Behind the screen of a clinic exercise machine we need a holder that joins a bought tablet to the shelf below it. The tablet is 252 wide, 168 high and 9 thick, weighs about 0.6 kg, and has four M4 threads in a 75 mm square centred on its back, which is the datum.

The shelf's top lies 84 below the datum and takes two M4 screws 19 behind it, 45 to each side. Two retaining clips sit level with the tablet's top edge, 84 above, on M3 screws 19 behind and 76 to each side. An electronics box begins 29 behind. A charging plug enters the tablet's left edge and must stay free. Users tap the screen and staff wipe it; 150 a year.

Taps on the screen push backward, so a flat plate alone would flex. I bend a shallow tray from 2 mm 5052 aluminium sheet, which bends without cracking at a 2 mm inside radius, and powder coat it.

All four edges turn back by 27 mm. This stiffens the plate and gives the lower flange its seat on the shelf and the upper one its seat for the clips. It also stays 2 mm short of the electronics box. The flanges' outer faces are 168 mm apart, flush with the tablet's top and bottom.

The tray is 246 mm wide, 3 mm narrower than the tablet on each side, so it hides behind it and leaves the plug's edge free. The flanges stop short of the corners, so they fold without meeting and need no welding. Four 4.5 mm holes take the tablet's screws, two more the shelf's, and two of 3.4 mm the clips'.

The part in build123d (millimetres):

```python
"""Tablet holder, about the middle of the tablet's front, 9 in front of the brief's datum: x toward the user, z up."""

from math import acos, sin, tan
from build123d import *

SIDES = LEFT, RIGHT = -1, 1
CLEAR = {3: 3.4, 4: 4.5, 5: 5.5, 6: 6.6, 8: 9, 10: 11}  # ISO 273 clearance holes
TABLET = (9, 252, 168)
VESA = 75
HOLDER_T = 2
HOLDER_W = 246
HOLDER_DEPTH = 27
CLIP_Y = 76
HOLDER_SCREW_Y = 45


def grid(width, height, at=(0, 0), turn=0):
    """The four corners of a hole pattern."""
    corners = [Vector(i * width / 2, j * height / 2).rotate(Axis.Z, turn) for i in (-1, 1) for j in (-1, 1)]
    return [(at[0] + c.X, at[1] + c.Y) for c in corners]


def moved_in(corners, by, closed=True):
    """Corners (x, y, radius) with every side moved to its left."""
    points, out = [Vector(*c[:2]) for c in corners], []
    for k, p in enumerate(points):
        before = (p - points[k - 1]).normalized() if closed or k else None
        after = (points[(k + 1) % len(points)] - p).normalized() if closed or k < len(points) - 1 else before
        before = after if before is None else before
        mitre = Vector(-before.Y - after.Y, before.X + after.X) / (1 + before.dot(after))
        radius = corners[k][2] - (by if before.cross(after).Z > 0 else -by) if corners[k][2:] else 0
        out.append(((p + mitre * by).X, (p + mitre * by).Y, *([radius] if radius > 0 else [])))
    return out


def outline(corners, plane=Plane.XY, inset=0):
    """A face from corners (x, y) or (x, y, radius), facing along the plane's normal."""
    if sum(a[0] * b[1] - a[1] * b[0] for a, b in zip(corners, [*corners[1:], corners[0]])) < 0:
        corners = corners[::-1]
    corners = moved_in(corners, inset)
    points, turns, edges = [Vector(*c[:2]) for c in corners], [], []
    for k, p in enumerate(points):
        back, on = (points[k - 1] - p).normalized(), (points[(k + 1) % len(points)] - p).normalized()
        if corners[k][2:]:
            r, half = corners[k][2], acos(back.dot(on)) / 2
            turns.append((p + back * r / tan(half), p + (back + on).normalized() * (r / sin(half) - r), p + on * r / tan(half)))
        else:
            turns.append((p,))
    for turn, following in zip(turns, [*turns[1:], turns[0]]):
        if len(turn) == 3:
            edges.append(Edge.make_three_point_arc(*turn))
        if (following[0] - turn[-1]).length > 1e-6:
            edges.append(Edge.make_line(turn[-1], following[0]))
    return Face(Wire(edges)).transform_shape(plane.reverse_transform)


def strip(path, thickness, plane=Plane.XY):
    """The section of bent sheet along its middle line; a third number is a bend's inside radius."""
    middle = [(*p[:2], p[2] + thickness / 2) if p[2:] else p for p in path]
    return outline(moved_in(middle, thickness / 2, False) + moved_in(middle, -thickness / 2, False)[::-1], plane)


def facing(at, way, x=None):
    """A place whose z points along way."""
    return Location(Plane(at, x_dir=x, z_dir=way))


HOLDER_SCREW_X = -TABLET[0] - 19

x, back, y, z = -TABLET[0] - HOLDER_T / 2, -TABLET[0] - HOLDER_DEPTH, (HOLDER_W - HOLDER_T) / 2, (TABLET[2] - HOLDER_T) / 2
with BuildPart() as p:
    extrude(strip([(back, -y), (x, -y, HOLDER_T), (x, y, HOLDER_T), (back, y)], HOLDER_T), z - HOLDER_T - 2, both=True)
    extrude(strip([(back, -z), (x, -z, HOLDER_T), (x, z, HOLDER_T), (back, z)], HOLDER_T, Plane.XZ), y - HOLDER_T - 2, both=True)
    for places, d in (([facing((x, *at), (1, 0, 0)) for at in grid(VESA, VESA)], CLEAR[4]), ([(HOLDER_SCREW_X, s * HOLDER_SCREW_Y, -z) for s in SIDES], CLEAR[4]), ([(HOLDER_SCREW_X, s * CLIP_Y, z) for s in SIDES], CLEAR[3])):
        with Locations(*places):
            Hole(d / 2, HOLDER_T)

result = p.part
```
